Four other blocks of a toy robot cling to its chest by magnets. The chest is hollow and made in two halves; this is the front one, which carries printed artwork. Datum: centre of the lower face, x sideways, y up, seam at z = 0.

- Waist below: flat, 31 mm across, at y = 0.
- Head above: flat, 26 mm across, at y = 30.
- Arms: flat round pads, 9.5 mm across, at x = ±23.5, y = 9.5, turning about x. The rest of each arm sweeps the space beyond x = ±23.7.
- Magnets, axes along z, free to roll within 2 mm of their faces but never to get out: 7 x 8 mm for head and waist, 7 x 6 mm for each arm.
- An arm asks 1 N mm of friction at its pad under a pull of 3.3 N.
- Back half: same outline, a step 0.7 mm deep and 0.5 mm in from the outside, hexagon sockets 2.15 mm across flats at (±15.5, 19.5).
- 110 N may press on the head.

All four contact faces are cut by the seam plane, so a straight-pull mould forms this half, with half of each arm peg on it. ABS suits both the ultrasonic weld and the print.

The drum is about 45 mm wide at its crease, which leaves the sweeping arms 1 mm. Above the crease it bevels in to a 30 mm top for the head.

Pegs 9.5 mm across reach out to x = ±23.5. A 6 mm channel across each end makes it bear near its rim, at a mean radius of about 3.9 mm: 0.3 x 3.3 N x 3.9 mm = 3.9 N mm, against 1 needed. Top and foot have 12 mm channels for the same reason.

Each short roller lies in a round 7.4 mm cell that runs through the drum's wall to the root of its peg. All four magnets sit 1.75 mm from their faces. The tongue's weld ridge goes round the rim and every cell, and two 2.2 mm pins press into the sockets.

CAD program (build123d, mm):

```python
"""Chest front."""

from math import cos, radians, sin
from build123d import *

WALL = 1.6  # wherever the seam runs, and over the magnets too
RIB = 1.0
FINE_DRAFT = 0.6  # on ribs, in bores and on the faces where blocks meet
ROOT_R = 0.5  # inside corners
POST_ROOT_R = 0.25
LEAD_IN = 0.3  # on every pin, socket and magnet cell
REACH = 25  # deeper than any half
LAND = 2.5  # a contact face is square for this far each side of the seam
RELIEF_DEPTH = 0.15
SEAT_RELIEF, PEG_RELIEF = 12, 6  # the channel's width
LIP = 0.5  # outside the step
STEP_DEPTH = 0.7
SEAM_PLAY = 0.1  # a side
RIDGE, RIDGE_FLANK = 0.5, 0.3  # height, and run of each flank
WELD_FILM = 0.1
TONGUE_WIDTH = WALL - LIP - SEAM_PLAY
TONGUE_HEIGHT = STEP_DEPTH - WELD_FILM
PIN_D = 2.2
PIN_GRIP = 0.05  # over the socket's flats, which it crushes
PIN_LENGTH = 6.3
SOCKET_AF = PIN_D - PIN_GRIP
SOCKET_BOSS_D = 4.2
ROLLER_D, ROLLER_LENGTH = 7, 8
PEG_ROLLER_LENGTH = 6
MAGNET_PLAY = 0.4
ROLLER_BORE = ROLLER_D + MAGNET_PLAY
ROLLER_DEPTH = RELIEF_DEPTH + WALL + ROLLER_BORE / 2  # from a contact face to the roller's axis
CHEST_H = 30
CHEST_D, CHEST_CREASE_Z = 45.5, 22
CHEST_LOW_D, CHEST_LOW_Z = 43, 2.5
CHEST_TOP_D = 30
CHEST_FOOT_D = 30
CHEST_EDGE_R = 1.35
PEG_D = 9.5
PEG_Z = 9.5
PEG_END = 23.5
CHEST_POST = (15.5, 19.5)
CHEST_ROLLERS = [(0, ROLLER_DEPTH), (0, CHEST_H - ROLLER_DEPTH)]
PEG_ROLLERS = [(side * (PEG_END - ROLLER_DEPTH), PEG_Z) for side in (1, -1)]


def pair(place):
    x, y = place
    return [(x, y), (-x, y)]


def grown(outline, by):
    with BuildSketch() as larger:
        add(outline)
        if by:
            offset(amount=by, kind=Kind.ARC)
    return larger.sketch


def inset(outline, by):
    return grown(outline, -by)


def band(outline, start, end):
    """The strip that runs round an outline between two distances from it."""
    with BuildSketch() as strip:
        add(grown(outline, end))
        add(grown(outline, start), mode=Mode.SUBTRACT)
    return strip.sketch


def circles(places, d):
    with BuildSketch() as sketch:
        with Locations(*places):
            Circle(d / 2)
    return sketch.sketch


def rectangles(places, width, height, z=0):
    with BuildSketch(Plane.XY.offset(z)) as sketch:
        with Locations(*places):
            Rectangle(width, height)
    return sketch.sketch


def columns(sketch, height):
    """A post or rib on each face of the sketch; it widens toward the shell by the draft."""
    solids = []
    for face in sketch.faces():
        with BuildPart() as column:
            extrude(face, amount=height)
            draft([wall for wall in column.faces() if abs(wall.normal_at().Z) < 0.5], Plane(face), -FINE_DRAFT)
        solids.append(column.part)
    return solids


def alcoves(rollers, ways):
    """The plan of a cell for each roller: round behind it, and open along its way to the wall that closes it."""
    with BuildSketch() as plan:
        for place, way in zip(rollers, ways):
            SlotCenterPoint(Vector(place) + Vector(way) * ROLLER_BORE / 2, place, ROLLER_BORE)
    return plan.sketch


def roller_stops(rollers, length, sideways=False):
    """Half a roller's length lies in each half, and ends on a rib that runs from the wall to the back of its cell."""
    size = (ROLLER_BORE + RIB, RIB) if sideways else (RIB, ROLLER_BORE + RIB)
    return columns(rectangles(rollers, *size, z=(length + MAGNET_PLAY) / 2), REACH)


def hollowed(skin, room, cells, stops, posts, pinned):
    """The shell of a half with its cell walls and its posts or socket bosses, all ending at the seam."""
    with BuildPart() as hollow:
        add(room)
        add(columns(circles(posts, PIN_D if pinned else SOCKET_BOSS_D), REACH), mode=Mode.SUBTRACT)
        add(columns(band(cells, 0, RIB), REACH), mode=Mode.SUBTRACT)
        add(stops, mode=Mode.SUBTRACT)
        floors = hollow.faces().group_by(Axis.Z)[-1].filter_by(Plane.XY)
        if floors:
            fillet([edge for floor in floors for root in floor.inner_wires() for edge in root.edges()], POST_ROOT_R)

    with BuildPart() as shell:
        add(skin)
        add(hollow.part, mode=Mode.SUBTRACT)
        if not pinned:
            add(sockets(room, posts), mode=Mode.SUBTRACT)
    return shell.part


def sockets(room, posts):
    """Hexagon bores that end on the shell's inner face."""
    with BuildPart() as bores:
        with BuildSketch():
            with Locations(*posts):
                RegularPolygon(SOCKET_AF / 2, 6, major_radius=False)
        extrude(amount=REACH, taper=FINE_DRAFT)
        add(room, mode=Mode.INTERSECT)
    return bores.part


def seam_face(part, z):
    """The face in which the wall and the cells end."""
    return part.faces().filter_by(Plane.XY).filter_by_position(Axis.Z, z - 0.01, z + 0.01).sort_by(SortBy.AREA)[-1]


def mouths(face, cells):
    """The edges of the cells' openings in that face."""
    openings = [wire for wire in face.inner_wires() if any(cell.is_inside(Face(wire).center().project_to_plane(Plane.XY)) for cell in cells.faces())]
    return [edge for wire in openings for edge in wire.edges()]


def with_pins(shell, inside, cells, posts):
    """Adds the tongue with its weld ridge, and a pin on each post; inside is the wall's inner edge."""
    with BuildPart() as tongue:
        with BuildSketch() as plan:
            add(seam_face(shell, 0))
            add(grown(inside, TONGUE_WIDTH), mode=Mode.INTERSECT)
        extrude(plan.sketch, amount=TONGUE_HEIGHT, dir=(0, 0, -1))
        if edges := mouths(seam_face(tongue.part, -TONGUE_HEIGHT), cells):
            chamfer(edges, LEAD_IN)
    with BuildPart() as ridge:
        with BuildSketch():
            add(band(inside, LEAD_IN, TONGUE_WIDTH))
            add(band(cells, LEAD_IN, RIB))
            add(grown(inside, TONGUE_WIDTH), mode=Mode.INTERSECT)
        extrude(amount=-(TONGUE_HEIGHT + RIDGE))
        tip = ridge.faces().sort_by(Axis.Z)[0]
        chamfer(tip.edges(), RIDGE_FLANK, RIDGE, reference=tip)
    with BuildPart() as half:
        add(shell)
        add(tongue.part)
        add(ridge.part)
        extrude(circles(posts, PIN_D), amount=-PIN_LENGTH, taper=FINE_DRAFT)
        chamfer(half.edges().group_by(Axis.Z)[0], LEAD_IN)
    return half.part


def with_sockets(shell, inside, cells, posts):
    """Cuts the step that takes the tongue, and a lead-in into each cell and socket."""
    with BuildPart() as half:
        add(shell)
        extrude(grown(inside, WALL - LIP), amount=STEP_DEPTH, dir=(0, 0, 1), mode=Mode.SUBTRACT)
        edges = mouths(seam_face(half.part, STEP_DEPTH), cells)
        chamfer([edge for edge in edges if not edge.is_closed], LEAD_IN)
        round_cells = [(edge.arc_center, edge.radius) for edge in edges if edge.is_closed]
        for centre, r in round_cells + [((x, y, STEP_DEPTH), PIN_D / 2) for x, y in posts]:
            with Locations(centre):
                Cone(r + LEAD_IN, r - LEAD_IN, 2 * LEAD_IN, align=(Align.CENTER, Align.CENTER, Align.MIN), mode=Mode.SUBTRACT)
    return half.part


def seamed(shell, inside, cells, posts, pinned):
    return (with_pins if pinned else with_sockets)(shell, inside, cells, posts)


def drafted(part, faces, land=LAND):
    """Leans flat faces, each given by a point in the seam and its outward way, by their draft beyond the land."""
    lean = radians(FINE_DRAFT)
    with BuildPart() as trimmed:
        add(part)
        for (x, y), (out_x, out_y) in faces:
            split(bisect_by=Plane((x, y, land), z_dir=(out_x * cos(lean), out_y * cos(lean), sin(lean))), keep=Keep.BOTTOM)
    return trimmed.part


def half_turn(outline):
    """Half a body of revolution about y."""
    with BuildSketch() as section:
        add(outline)
        split(bisect_by=Plane.YZ, keep=Keep.BOTTOM)
    with BuildPart() as part:
        revolve(section.sketch, axis=Axis.Y, revolution_arc=180)
    return part.part


def seated(body, seats):
    """Makes contact faces of a half's flat ends, each given by its height and its outward way."""
    with BuildPart() as part:
        add(body)
        add(columns(rectangles([(0, y) for y, _ in seats], SEAT_RELIEF, 2 * RELIEF_DEPTH), REACH), mode=Mode.SUBTRACT)
    return drafted(part.part, [((0, y), (0, way)) for y, way in seats])


def drum_room(outline, height):
    """The wall's inner edge and the room of a half drum with a contact face at each end."""
    with BuildSketch() as sunk:
        add(outline)
        add(rectangles([(0, 0), (0, height)], 2 * REACH, 2 * RELIEF_DEPTH), mode=Mode.SUBTRACT)
    inside = grown(inset(sunk.sketch, WALL + ROOT_R), ROOT_R)
    skin = RELIEF_DEPTH + WALL
    return inside, drafted(half_turn(inside), [((0, skin), (0, -1)), ((0, height - skin), (0, 1))], land=0)


pinned = True

side = [(CHEST_FOOT_D / 2, 0), (CHEST_LOW_D / 2, CHEST_LOW_Z), (CHEST_D / 2, CHEST_CREASE_Z), (CHEST_TOP_D / 2, CHEST_H)]
with BuildSketch() as outline:
    Polygon(*side, *[(-x, y) for x, y in reversed(side)], align=None)
    fillet(outline.vertices().filter_by_position(Axis.Y, CHEST_LOW_Z, CHEST_CREASE_Z), CHEST_EDGE_R)

with BuildPart() as drum:
    add(half_turn(outline.sketch))
    with BuildSketch() as pegs:
        with Locations((0, PEG_Z)):
            Rectangle(2 * PEG_END, PEG_D / 2, align=(Align.CENTER, Align.MIN))
        chamfer(pegs.vertices().group_by(Axis.Y)[-1], LEAD_IN)
    revolve(axis=Axis((0, PEG_Z, 0), (1, 0, 0)), revolution_arc=180)
    ends = [(way * PEG_END, PEG_Z) for way in (1, -1)]
    add(columns(rectangles(ends, 2 * RELIEF_DEPTH, PEG_RELIEF), PEG_D), mode=Mode.SUBTRACT)
skin = drafted(seated(drum.part, [(0, -1), (CHEST_H, 1)]), [((PEG_END, 0), (1, 0)), ((-PEG_END, 0), (-1, 0))])

# A short roller lies in a round cell that reaches into each peg; wall and weld pass round in front of it
drum_inside, drum_hollow = drum_room(outline.sketch, CHEST_H)
with BuildPart() as room:
    add(drum_hollow)
    extrude(circles(PEG_ROLLERS, ROLLER_BORE + RIB), amount=(PEG_ROLLER_LENGTH + MAGNET_PLAY) / 2)
with BuildSketch() as inside:
    add(drum_inside)
    add(circles(PEG_ROLLERS, ROLLER_BORE))
with BuildSketch() as cells:
    add(alcoves(CHEST_ROLLERS, [(0, -1), (0, 1)]))
    add(circles(PEG_ROLLERS, ROLLER_BORE))
stops = roller_stops(CHEST_ROLLERS, ROLLER_LENGTH) + roller_stops(PEG_ROLLERS, PEG_ROLLER_LENGTH, sideways=True)

posts = pair(CHEST_POST)
shell = hollowed(skin, room.part, cells.sketch, stops, posts, pinned)

result = seamed(shell, inside.sketch, cells.sketch, posts, pinned)
```
